- Where it sits: between the flat underside of a rail trolley and the end bracket of the plastic energy chain that hangs there.
- What it does: lowers the chain so that its upper run does not rub on the trolleys' undersides. At least 5 mm of air is wanted.
- Every millimetre of drop sinks the chain's trough deeper into a milled deck, so 7 mm is the most.
- Datum: the bracket's centre. The bracket is 30 mm long and 46 mm wide, with two M4 screws 14 mm apart along its 30 mm length, on the middle line. The screws go on into the trolley.
- Load: the pull of a chain and a few cables, well under 100 N.
- Dust and scale. 10 a year.

The job is a fixed gap of 5 to 7 mm under a light load. A plate 6 mm thick lies in the middle: 1 mm more air than the least, and 1 mm less depth in the deck than the most.

Its outline is the bracket's own, 30 x 46 mm, so the plastic is supported over its whole foot and nothing stands out for the moving links to catch. Two plain 4.5 mm holes, 14 mm apart, let the bracket's screws pass through; the trolley holds the threads.

S235 flat bar, sawn, drilled in a jig and blackened, is the cheapest way to ten pieces a year.

CAD program (CadQuery, mm):

```python
"""Chain packer."""

import cadquery as cq

CLEARANCE = {3: 3.4, 4: 4.5, 5: 5.5, 6: 6.6, 8: 9, 10: 11, 12: 13.5, 16: 17.5}


def row(pitch, count):
    return [(k - (count - 1) / 2) * pitch for k in range(count)]


CHAIN_WIDTH = 46
CHAIN_END_L = 30
CHAIN_SCREW_X = row(14, 2)
PACKER_T = 6


def make_chain_packer():
    return (
        cq.Workplane("XY")
        .box(CHAIN_END_L, CHAIN_WIDTH, PACKER_T, centered=(True, True, False))
        .faces(">Z")
        .workplane(origin=(0, 0, PACKER_T))
        .pushPoints([(x, 0) for x in CHAIN_SCREW_X])
        .hole(CLEARANCE[4])
    )


result = make_chain_packer()
```
